In a disc coupling, M4 screws clamp a pack of thin spring-steel discs to a hub. We need the piece between screw head and pack.

The pack's outer face is the datum. A bush of 5.48 mm diameter stands 0.7 mm out of it, around the screw, and must not be touched endwise, or the discs would not be clamped. The screw head, 7 mm across, bears 2.5 mm above the datum. The discs' corners are rounded to a 4 mm radius about the screw's axis, and nothing may overhang them. Each screw pulls with about 5 kN. The coupling runs in the open, in coolant mist. Yearly need: 2,400.

The clamping face is small, and that decides the material. Between the 5.6 mm recess and the chamfered rim only about 17 mm² presses on the discs, so 5 kN gives 290 MPa. Mild steel would yield; tempered 42CrMo4 does not.

The washer is 2.5 mm thick, to bring the screw head to its height, and 7.5 mm across, just inside the discs' 8 mm corners. The bore is 4.2 mm for the M4 screw. On a sharp edge the head would not lie flat: the fillet under an M4 head may reach 4.7 mm across, 0.5 mm more than the bore. So the bore has a 0.3 mm chamfer on the head's side, which opens it to 4.8 mm there.

On the pack's side a recess of 5.6 mm diameter and 0.9 mm depth takes the end of the bush. The bush stands out by 0.7 mm, so 0.2 mm stays free and the whole screw force goes into the discs.

All of it is round and small, so it is turned complete from bar. It is then tumbled to take off burrs, which would cut into the discs, and nickel plated against the mist.

The part in FreeCAD (millimetres):

```python
"""Disc washer."""

import FreeCAD as App
import Part
from FreeCAD import Vector

DISC_HOLE = 5.5
BUSH_D = 7.5
BUSH_T = 2.5
BUSH_BORE, BUSH_SEAT = 4.2, 0.8  # BUSH_D, BUSH_T and BUSH_BORE are the washer's own diameter, thickness and bore; its recess is 0.1 deeper than BUSH_SEAT
HEAD_CHAMFER = 0.3  # on the bore's edge under the screw head, whose fillet may reach 4.7 across

body = Part.makeCylinder(BUSH_D / 2, BUSH_T)
body = body.makeChamfer(0.1, [e for e in body.Edges if isinstance(e.Curve, Part.Circle)])
body = body.cut(Part.makeCylinder(BUSH_BORE / 2, BUSH_T))
body = body.cut(Part.makeCone(BUSH_BORE / 2, BUSH_BORE / 2 + HEAD_CHAMFER, HEAD_CHAMFER, Vector(0, 0, BUSH_T - HEAD_CHAMFER)))
body = body.cut(Part.makeCylinder((DISC_HOLE + 0.1) / 2, BUSH_SEAT + 0.1))

result = body
Part.show(result)
```
